Needed 50,000 times a year, this cover closes a servo's gear room and fixes the servo to a chassis plate. Heights run from the servo's base, x from mid-length toward the output. It meets the case below at 26.4 (40.4 x 19.7 outside, lips 38.36 x 17.66 and 0.9 high), where four 2 mm screws at x ±18, y ±7.75 rise to 31.5; the plate also lies at 26.4, with an opening of 41.5 x 20.6 and M4 screws on 49.5 x 10. It holds a 6 x 10 x 2.5 bearing (x 10.3, from 34.7, 47 N sideways), a 4 x 1.8 bush (x -0.95, from 33.95, 107 N) whose 2 mm pin ends at 36, and a 2 mm pin (x -10.35, ending at 35.8), over gears of 17.2 at x 10.3 (up to 31.2), 15.3 at x -0.95 (up to 33.7) and 10 at x -10.35 (up to 31.2, with a 5.1 pinion up to 33.7); a wheel hub turns above 38.9, and a 10.8 x 15.6 label goes on top.

Bearing, bush and pin seats must keep their places under load, so the cover is moulded in PBT with 30% glass. The mould parts under the flanges. The seats and the gear room then come from one core, which keeps them true to each other.

The bearing's seat is 9.97 mm, to grip the 10 mm ring, and an 8.6 mm relief above it leaves only the outer ring touching. The boss ends at 38.5, 0.4 mm under the wheel hub, with a 6.3 mm hole for the shaft. The bush is pressed hot into 3.93 mm in a 6.2 mm boss; cold, the stretch of 1.8% could crack the boss. The end pin's boss is cut back where the 15.3 mm gear passes.

The screws form their own threads in 1.7 mm holes, 6 mm deep, in the corner posts, so no inserts are needed. The flanges are 2.4 mm thick, with a sloping rib on each and a blend into the wall. Their 4.3 mm holes take M4 screws and open to the tip through 2.8 mm slots. The label lies in a recess 0.25 mm deep.

The model, in FreeCAD:

```python
"""Top cover."""

import FreeCAD as App
import Part
from FreeCAD import Vector
import math


class Mesh:
    def __init__(self, module, pinion, wheel, shift, face):
        self.module, self.pinion, self.wheel, self.shift, self.face = module, pinion, wheel, shift, face


LENGTH, WIDTH, HEIGHT = 40.8, 20.1, 38.5  # length and width at the lower seam
CORNER = 1.2
DRAFT = 0.55
EDGE, COVE = 0.25, 0.2  # outside edge radius, and the blend at the foot of the platform and the boss
ROOT_R, BLEND_R = 0.3, 0.6  # inside corners
LEAD_IN = 0.3
SEAM_LOW, SEAM_TOP = 5.8, 26.4
SEAM_BEVEL = 0.1
COVER_WALL = 1.0
SCREW_X, SCREW_Y = 18, 7.75
POST_R = 2.0
PILOT = 1.7
PILOT_DEPTH = 6
OUTPUT_X = 10.3
MESH_A = Mesh(0.3, 9, 50, 0.35, 1.0)  # motor to gear A, at the finest hob's module
MESH_B = Mesh(0.4, 9, 38, 0.35, 1.2)  # gear A to gear B
MESH_C = Mesh(0.4, 10, 37, 0.4, 2.0)  # gear B to gear C
MESH_OUT = Mesh(0.5, 12, 33, 0.3, 4.7)  # gear C to the output
CENTRE_X = OUTPUT_X - MESH_OUT.module * (MESH_OUT.pinion + MESH_OUT.wheel) / 2
END_X = CENTRE_X - MESH_B.module * (MESH_B.pinion + MESH_B.wheel) / 2  # the end pin's axis
SHOULDER_Z, ROOF_Z, PLATFORM_Z, FRAME_Z, STEP_Z = 34.2, 34.6, 36.4, 36.8, 37.6
ROOF_INSET = 0.3
PLATFORM_X, PLATFORM_W, PLATFORM_D = -14.4, 17.6, 18.7
PLATFORM_WALL = 0.85
SWELL_X, SWELL_D = -10.7, 12  # the arc at the motor end
FRAME_X, TONGUE_D = -1.1, 4
STEP_D, BOSS_D, SHAFT_HOLE = 13, 11, 6.3
LABEL_L = 10.8
LABEL_W = 15.6
LABEL_R = 0.5
LABEL_X = (PLATFORM_X + FRAME_X) / 2
LABEL_PLAY, LABEL_Z = 0.15, FRAME_Z - 0.25
FLANGE_L, FLANGE_W, FLANGE_T, FLANGE_R = 54.2, 18.5, 2.4, 1.0
MOUNT_X, MOUNT_Y, MOUNT_D, MOUNT_SLOT = 49.5, 10, 4.3, 2.8  # the hole pattern of standard-size servos
MOUNT_R = 0.4  # the mouths of the slots
RIB_T, RIB_H = 1.1, 1.2
SEAT_D, SEAT_Z = 12.4, 34.6  # ring round the upper bearing
SOCKET_D, BUSH_BOSS_D = 3.8, 6.2  # bosses round the end pin and round the centre pin's bushes
DECK_Z, DECK_T = 22.6, 1.2
HOOD_Z = 26
PASS_GAP = 0.2
PIN_D, CENTRE_PIN_L, END_PIN_L = 2, 14.6, 9.8
PIN_SLIP = 0.02
PIN_PLAY = 0.2
BUSH_D = 4
BUSH_L = 1.8
BUSH_PROUD = 0.15
PLASTIC_PRESS = 0.07
END_PLAY, FACE_GAP = 0.25, 0.5  # of the gears on their pins; between wheels that overlap
BREAK = 0.1
MOUTH = 0.15
GEAR_A_Z = DECK_Z - DECK_T + BUSH_L + MESH_A.face + BREAK  # each gear's height is that of its pinion's shoulder
OUTPUT_Z = GEAR_A_Z + MESH_B.face + 2 * FACE_GAP
GEAR_B_Z = OUTPUT_Z + MESH_OUT.face
GEAR_C_Z = GEAR_B_Z + FACE_GAP
PIN_BOSS_Z = GEAR_C_Z + MESH_C.face + END_PLAY
CENTRE_PIN_Z, END_PIN_Z = DECK_Z - DECK_T, HOOD_Z
UPPER_D, UPPER_W = 10, 2.5  # the upper bearing's outside and width
UPPER_Z = 34.7
SEAT_PRESS = 0.03
RELIEF = 0.4
COVER_RELIEF_D = 8.6
UP = Vector(0, 0, 1)


def lean(height, angle=DRAFT):
    """How far a drafted wall moves in over a height."""
    return height * math.tan(math.radians(angle))


TOP_INSET = lean(SEAM_TOP - SEAM_LOW)  # the case narrows toward the upper seam


def rounded(z, corners):
    """The edges of a closed outline with square corners, each corner an (x, y, radius)."""
    arcs = []
    for i, (x, y, radius) in enumerate(corners):
        before, after = corners[i - 1], corners[(i + 1) % len(corners)]
        corner = Vector(x, y, z)
        back = (Vector(before[0], before[1], z) - corner).normalize()
        ahead = (Vector(after[0], after[1], z) - corner).normalize()
        middle = corner + (back + ahead) * (radius * (1 - math.sqrt(0.5)))
        arcs.append((corner + back * radius, middle, corner + ahead * radius))
    edges = []
    for i, (start, middle, end) in enumerate(arcs):
        edges.append(Part.LineSegment(arcs[i - 1][2], start).toShape())
        edges.append(Part.Arc(start, middle, end).toShape())
    return edges


def rectangle(z, length, width, radius, x=0):
    """The edges of a rounded rectangle, its right side first."""
    right, left, side = x + length / 2, x - length / 2, width / 2
    return rounded(z, [(right, side, radius), (left, side, radius), (left, -side, radius), (right, -side, radius)])


def loft(low, high):
    """A solid with straight walls between two outlines."""
    return Part.makeLoft([Part.Wire(low), Part.Wire(high)], True, True)


def block(z, height, length, width, radius, x=0):
    """A drafted block with round corners."""
    inset = lean(height)
    return loft(rectangle(z, length, width, radius, x),
                rectangle(z + height, length - 2 * inset, width - 2 * inset, radius - inset, x))


def bar(x, length, y, low, high, low_width, high_width):
    """A bar along x with leaning sides."""
    points = [Vector(x, y - low_width / 2, low), Vector(x, y + low_width / 2, low),
              Vector(x, y + high_width / 2, high), Vector(x, y - high_width / 2, high)]
    return Part.Face(Part.makePolygon(points + points[:1])).extrude(Vector(length, 0, 0))


def disc(x, z, diameter, height):
    """A drafted disc on the centre line; it goes down if the height is negative."""
    radius = diameter / 2
    return Part.makeCone(radius, radius - lean(abs(height)), abs(height), Vector(x, 0, z), Vector(0, 0, height))


def hole(x, y, z, diameter, top, lead=0):
    """The cutter for a hole from z up to top, with a bevel at its mouth."""
    cutter = Part.makeCylinder(diameter / 2, top - z, Vector(x, y, z))
    if lead:
        cutter = cutter.fuse(Part.makeCone(diameter / 2 + lead, diameter / 2, lead, Vector(x, y, z)))
    return cutter


def outline(z, inset=0.0):
    """The case's outline at a height, moved in by inset."""
    return rectangle(z, LENGTH - 2 * inset, WIDTH - 2 * inset, CORNER - inset)


def between_posts(z):
    """The gear room's outline at a height, round the four screw posts."""
    inset = lean(z - SEAM_TOP)
    wall = TOP_INSET + COVER_WALL + inset
    wall_x, wall_y = LENGTH / 2 - wall, WIDTH / 2 - wall
    post_x, post_y = SCREW_X - POST_R - inset, SCREW_Y - POST_R - inset
    quarter = [(wall_x, post_y, BLEND_R - inset), (post_x, post_y, POST_R + inset), (post_x, wall_y, BLEND_R - inset)]
    corners = quarter + [(-x, y, r) for x, y, r in reversed(quarter)]
    corners += [(-x, -y, r) for x, y, r in quarter] + [(x, -y, r) for x, y, r in reversed(quarter)]
    return rounded(z, corners)


def frame(z):
    """The outline of the label's frame and its tongue at a height."""
    inset = lean(z - SHOULDER_Z)
    right, *rest = rectangle(z, FRAME_X - PLATFORM_X - 2 * inset, PLATFORM_W - 2 * inset, 0.5 - inset, LABEL_X)
    start, end = [v.Point for v in right.Vertexes]
    centre = Vector(FRAME_X - EDGE, 0, z)
    corner = Vector(FRAME_X, math.sqrt((TONGUE_D / 2) ** 2 - EDGE ** 2), z)  # where the tongue leaves the frame
    inward, back = (centre - corner).normalize(), Vector(-1, 0, 0)
    upper = [corner + way * inset for way in (inward, (inward + back).normalize(), back)]
    lower = [Vector(p.x, -p.y, z) for p in reversed(upper)]
    tip = centre + Vector(TONGUE_D / 2 - inset, 0, 0)
    tongue = [Part.LineSegment(start, lower[0]), Part.Arc(*lower), Part.Arc(lower[2], tip, upper[0]),
              Part.Arc(*upper), Part.LineSegment(upper[2], end)]
    return [curve.toShape() for curve in tongue] + rest


def tip_diameter(module, teeth, shift):
    return module * (teeth + 2 + 2 * shift)


def wheel_d(mesh):
    return tip_diameter(mesh.module, mesh.wheel, -mesh.shift)


def rim_at(part, z):
    """The outer edges of a piece's flat faces at a height."""
    return [edge for face in part.Faces if isinstance(face.Surface, Part.Plane) and abs(face.CenterOfMass.z - z) < 1e-4
            for edge in face.OuterWire.Edges]


def round_edge(part, x, z, diameter):
    """The circular edge of about that diameter round (x, 0) at a height."""
    return [edge for edge in part.Edges if isinstance(edge.Curve, Part.Circle)
            and (edge.Curve.Center - Vector(x, 0, z)).Length < 1e-3 and abs(edge.Curve.Radius - diameter / 2) < 0.09]


SCREWS = [(x, y) for x in (-SCREW_X, SCREW_X) for y in (-SCREW_Y, SCREW_Y)]


def flanges():
    """Both mounting flanges as one plate through the top cover."""
    top = SEAM_TOP + FLANGE_T
    plate = block(SEAM_TOP, FLANGE_T, FLANGE_L, FLANGE_W, FLANGE_R)
    for y in (-MOUNT_Y / 2, MOUNT_Y / 2):
        mount = Part.makeCone(MOUNT_D / 2, MOUNT_D / 2 + lean(FLANGE_T), FLANGE_T, Vector(MOUNT_X / 2, y, SEAM_TOP))
        slot = bar(MOUNT_X / 2, FLANGE_L - MOUNT_X, y, SEAM_TOP, top, MOUNT_SLOT - 2 * lean(FLANGE_T), MOUNT_SLOT)
        for cutter in (mount, slot):
            plate = plate.cut(cutter).cut(cutter.rotated(Vector(0, 0, 0), UP, 180))
    plate = plate.removeSplitter()
    plate = plate.makeFillet(MOUNT_R, [edge for edge in plate.Edges if edge.BoundBox.ZLength > FLANGE_T / 2
                                       and abs(edge.CenterOfMass.x) > FLANGE_L / 2 - BREAK
                                       and abs(abs(edge.CenterOfMass.y) - MOUNT_Y / 2) < MOUNT_D / 2])
    plate = plate.makeFillet(EDGE, rim_at(plate, top))

    wall, tip = LENGTH / 2 - TOP_INSET - EDGE, FLANGE_L / 2 - EDGE - lean(FLANGE_T)
    points = [Vector(x, -RIB_T / 2, z) for x, z in ((-tip, top), (tip, top), (wall, top + RIB_H), (-wall, top + RIB_H))]
    rib = Part.Face(Part.makePolygon(points + points[:1])).extrude(Vector(0, RIB_T, 0))
    plate = plate.fuse(rib).removeSplitter()

    root = LENGTH / 2 - lean(top - SEAM_LOW) - 0.02  # just inside the wall
    depth = WIDTH / 2 - CORNER - EDGE
    foot, middle = root + ROOT_R, ROOT_R * (1 - math.sqrt(0.5))
    a, b, c = [Vector(x, -depth, z) for x, z in ((foot, top), (root + middle, top + middle), (root, top + ROOT_R))]
    d, e, f = [Vector(-p.x, p.y, p.z) for p in (c, b, a)]
    profile = [Part.LineSegment(f, a), Part.Arc(a, b, c), Part.LineSegment(c, d), Part.Arc(d, e, f)]
    blend = Part.Face(Part.Wire([curve.toShape() for curve in profile])).extrude(Vector(0, 2 * depth, 0))
    return plate.fuse(blend).removeSplitter()  # blends the flanges into the walls


ceiling, seat_top = PLATFORM_Z - COVER_WALL, UPPER_Z + UPPER_W

# Skirt and roof
cover = loft(outline(SEAM_TOP, TOP_INSET), outline(SHOULDER_Z, lean(SHOULDER_Z - SEAM_LOW)))
cover = cover.makeChamfer(SEAM_BEVEL, rim_at(cover, SEAM_TOP))
cover = cover.makeFillet(EDGE, rim_at(cover, SHOULDER_Z))
roof = loft(outline(SHOULDER_Z, lean(SHOULDER_Z - SEAM_LOW) + ROOF_INSET), outline(ROOF_Z, lean(ROOF_Z - SEAM_LOW) + ROOF_INSET))
roof = roof.makeFillet(EDGE, rim_at(roof, ROOF_Z))

# Platform, with the frame of the label and its tongue over the centre pin
rise = PLATFORM_Z - SHOULDER_Z
platform = bar(LABEL_X, OUTPUT_X - LABEL_X, 0, SHOULDER_Z, PLATFORM_Z, PLATFORM_W, PLATFORM_W - 2 * lean(rise))
end = disc(OUTPUT_X, SHOULDER_Z, PLATFORM_D, rise).rotated(Vector(OUTPUT_X, 0, 0), UP, 180)  # its seam lies inside the platform
platform = platform.fuse(end).removeSplitter()
platform = platform.makeFillet(EDGE, [edge for edge in rim_at(platform, PLATFORM_Z) if edge.CenterOfMass.x > LABEL_X + EDGE])
label_frame = loft(frame(ROOF_Z - BREAK), frame(FRAME_Z))
label_frame = label_frame.makeFillet(EDGE, rim_at(label_frame, FRAME_Z))
swell = disc(SWELL_X, SHOULDER_Z, SWELL_D, rise)
swell = swell.makeFillet(EDGE, rim_at(swell, PLATFORM_Z))
for piece in (roof, platform, label_frame, swell):
    cover = cover.fuse(piece).removeSplitter()
label = Part.Wire(rectangle(LABEL_Z, LABEL_L + 2 * LABEL_PLAY, LABEL_W + 2 * LABEL_PLAY, LABEL_R + LABEL_PLAY, LABEL_X))
cover = cover.cut(Part.Face(label).extrude(Vector(0, 0, FRAME_Z - LABEL_Z)))

# Stepped boss
for diameter, low, high in ((STEP_D, PLATFORM_Z, STEP_Z), (BOSS_D, STEP_Z, HEIGHT)):
    cover = cover.fuse(disc(OUTPUT_X, low, diameter, high - low)).removeSplitter()
    cover = cover.makeFillet(EDGE, round_edge(cover, OUTPUT_X, high, diameter))
    cover = cover.makeFillet(COVE, round_edge(cover, OUTPUT_X, low, diameter))

# Blend at the foot of the platform, all the way round
cover = cover.makeFillet(COVE, [edge for edge in cover.Edges if abs(edge.CenterOfMass.z - ROOF_Z) < 1e-3
                                and edge.BoundBox.XMax < OUTPUT_X - 1
                                and edge.CenterOfMass.x > SWELL_X - SWELL_D / 2 - EDGE
                                and abs(edge.CenterOfMass.y) < PLATFORM_D / 2 - EDGE])

# Mounting flanges with their ribs and open holes
cover = cover.fuse(flanges()).removeSplitter()

# Gear room, with a post in each corner
room_top = ROOF_Z - COVER_WALL
room = loft(between_posts(SEAM_TOP), between_posts(room_top))
room = room.makeFillet(ROOT_R, rim_at(room, room_top))
cover = cover.cut(room)
room_x, depth = PLATFORM_X + PLATFORM_WALL, PLATFORM_Z - ROOF_Z
room = block(room_top, depth, OUTPUT_X - room_x, PLATFORM_W - 2 * PLATFORM_WALL, 0.5, (room_x + OUTPUT_X) / 2)
end = disc(OUTPUT_X, room_top, PLATFORM_D - 2 * PLATFORM_WALL, depth).rotated(Vector(OUTPUT_X, 0, 0), UP, 180)
room = room.fuse(end).removeSplitter()
room = room.fuse(disc(SWELL_X, room_top, SWELL_D - 2 * PLATFORM_WALL, depth)).removeSplitter()
room = room.makeFillet(ROOT_R, rim_at(room, ceiling))
cover = cover.cut(room)
for x, y in SCREWS:
    cover = cover.cut(hole(x, y, SEAM_TOP, PILOT, SEAM_TOP + PILOT_DEPTH, LEAD_IN))

# Seat of the upper bearing; its shoulder touches the outer ring only
cover = cover.fuse(disc(OUTPUT_X, ceiling, SEAT_D, SEAT_Z - ceiling)).removeSplitter()
for diameter, top, lead in ((UPPER_D - SEAT_PRESS, seat_top, LEAD_IN), (COVER_RELIEF_D, seat_top + RELIEF, 0), (SHAFT_HOLE, HEIGHT, 0)):
    cover = cover.cut(hole(OUTPUT_X, 0, SEAT_Z, diameter, top, lead))

# Socket of the end pin; its boss gives way to wheel C
cover = cover.fuse(disc(END_X, ceiling, SOCKET_D, PIN_BOSS_Z - ceiling)).removeSplitter()
cover = cover.cut(hole(CENTRE_X, 0, PIN_BOSS_Z, wheel_d(MESH_C) + 2 * PASS_GAP, PIN_BOSS_Z + RELIEF))
cover = cover.cut(hole(END_X, 0, PIN_BOSS_Z, PIN_D + PIN_SLIP, END_PIN_Z + END_PIN_L + PIN_PLAY, MOUTH))

# Seat of the centre pin's bush, and room for the pin's end under the tongue
bush_z = PIN_BOSS_Z + BUSH_PROUD
cover = cover.fuse(disc(CENTRE_X, ceiling, BUSH_BOSS_D, bush_z - ceiling)).removeSplitter()
cover = cover.cut(hole(CENTRE_X, 0, bush_z, BUSH_D - PLASTIC_PRESS, PIN_BOSS_Z + BUSH_L, MOUTH))
cover = cover.cut(hole(CENTRE_X, 0, bush_z, PIN_D + PIN_PLAY, CENTRE_PIN_Z + CENTRE_PIN_L + PIN_PLAY))

result = cover.removeSplitter()
Part.show(result)
```
